This plate is the floor of a small quadcopter. Take x to the right and y to the nose from the craft's centre.

Four arms lie on it, each held by M3 screws at (±22.5, ±20.4) and (±7.8, ±10.1). Two 2.5 mm dowels at (0, ±10) locate it. M3 screws hold posts at (±12.25, 30) and (±12.25, 70.5). Between the posts stand two camera plates, 2 mm thick, centred on x = ±12; each has tabs 5.2 mm long centred on y = 37.2 and 62.3 that must be held upright here.

A 25 N burst at a motor, 130 mm beyond the outer arm screw, makes the arm's inner end press down with about 180 N. Cargo strapped below pulls with 50 N. The craft lands on grass and grit, and every gram counts. We need 20,000 a year.

The plate needs many accurate holes in a light, strong sheet, 20,000 times a year. I blank it from 2.5 mm 7075-T6 and anodise it. The smallest round hole, 2.6 mm for the dowels, is still wider than the sheet is thick, which suits piercing; the 2.2 mm slots are narrower and need a well-guided punch.

The outline follows the load: 55.6 mm wide over the outer arm screws, 41 mm at the waist, then a 32 mm tongue forward under the camera. It is 101.7 mm long and ends just behind the rear arm screws, since nothing farther aft needs it.

Screw holes are 3.2 mm, so the dowels do the locating. The tab slots are 2.2 × 5.4 mm, 0.2 mm over the tabs each way, with round reliefs in the corners so that square tabs enter fully. Windows between the screw groups take out metal.

CAD program (CadQuery, mm):

```python
"""Lower plate."""

import math
import cadquery as cq

MOTOR_X, MOTOR_Y = 129, 95
ARM_ANGLE = 35  # from the cross axis
POST_X, POST_OUTER_Y, POST_INNER_Y = 12.25, 70.5, 30
M3_CLEAR = 3.2
PLATE_T = 2.5
CHEEK_X, CHEEK_T = 12, 2  # camera plates
ARM_SCREWS = (130, 148)  # from the motor's axis
PIN_D = 2.5
PIN_Y = 10
PIN_PLAY = 0.1
TAB_YS = (37.2, 62.3)
TAB_L = 5.2
TAB_PLAY = 0.2
SLOT_RELIEF = 0.65
LOWER_HALF = [(16, 75.2, 4), (16, 43, 20), (22, 30.5, 6), (28.5, 22, 5), (25.5, 14.5, 4), (20.5, 9, 6), (20.5, -9, 6),
              (25.5, -14.5, 4), (28.5, -22, 4), (22, -26.5, 4)]
LOWER_WINDOWS = [[(7, 37.5, 2), (7, 29.5, 2), (3, 26, 3), (3, 15.5, 2)], [(3.5, -15.5, 2), (9, -22, 1.5)]]  # lightening
WAIST_WINDOW = [(8, 0, 1.5), (16, 5.5, 1.5), (16, -5.5, 1.5)]  # between the arm roots, one on each side
QUADRANTS = [(-1, 1), (1, 1), (1, -1), (-1, -1)]
FRONT_POSTS = [(side * POST_X, y) for y in (POST_OUTER_Y, POST_INNER_Y) for side in (-1, 1)]
PIN_POINTS = [(0, end * PIN_Y) for end in (-1, 1)]


def on_arm(along, side=1, end=1):
    """A point given from the motor's axis, along the arm toward the body."""
    angle = math.radians(ARM_ANGLE)
    return side * (MOTOR_X - along * math.cos(angle)), end * (MOTOR_Y - along * math.sin(angle))


ARM_SCREW_POINTS = [on_arm(along, side, end) for along in ARM_SCREWS for side, end in QUADRANTS]


def outline(corners):
    """The closed wire inside corners (x, y, radius), made of lines and tangent arcs."""
    points = [cq.Vector(x, y) for x, y, _ in corners]
    wire = cq.Workplane("XY")
    for k, (point, (_, _, radius)) in enumerate(zip(points, corners)):
        back = (points[k - 1] - point).normalized()
        on = (points[(k + 1) % len(points)] - point).normalized()
        half = back.getAngle(on) / 2
        run = radius / math.tan(half)
        start, end = point + back * run, point + on * run
        crown = point + (back + on).normalized() * (radius / math.sin(half) - radius)
        wire = wire.lineTo(start.x, start.y) if k else wire.moveTo(start.x, start.y)
        wire = wire.threePointArc((crown.x, crown.y), (end.x, end.y))
    return wire.close()


def mirrored(corners):
    return [(-x, *rest) for x, *rest in corners[::-1]]


def both_sides(half):
    return half + mirrored(half)


def tab_slot():
    """Slot for a camera plate's tab, with a relief in each corner."""
    x, y = (CHEEK_T + TAB_PLAY) / 2, (TAB_L + TAB_PLAY) / 2
    r = SLOT_RELIEF
    return (
        cq.Workplane("XY")
        .moveTo(-x, y)
        .lineTo(x, y)
        .threePointArc((x + r, y - r), (x, y - 2 * r))
        .lineTo(x, -y + 2 * r)
        .threePointArc((x + r, -y + r), (x, -y))
        .lineTo(-x, -y)
        .threePointArc((-x - r, -y + r), (-x, -y + 2 * r))
        .lineTo(-x, y - 2 * r)
        .threePointArc((-x - r, y - r), (-x, y))
        .close()
        .extrude(PLATE_T)
    )


def make_lower_plate():
    plate = outline(both_sides(LOWER_HALF)).extrude(PLATE_T)
    slot = tab_slot()
    for side in (-1, 1):
        for y in TAB_YS:
            plate = plate.cut(slot.translate((side * CHEEK_X, y, 0)))
    for window in [*map(both_sides, LOWER_WINDOWS), WAIST_WINDOW, mirrored(WAIST_WINDOW)]:
        plate = plate.cut(outline(window).extrude(PLATE_T))
    return (
        plate.faces(">Z")
        .workplane(origin=(0, 0, 0))
        .pushPoints(FRONT_POSTS + ARM_SCREW_POINTS)
        .hole(M3_CLEAR)
        .pushPoints(PIN_POINTS)
        .hole(PIN_D + PIN_PLAY)
    )


result = make_lower_plate()
```
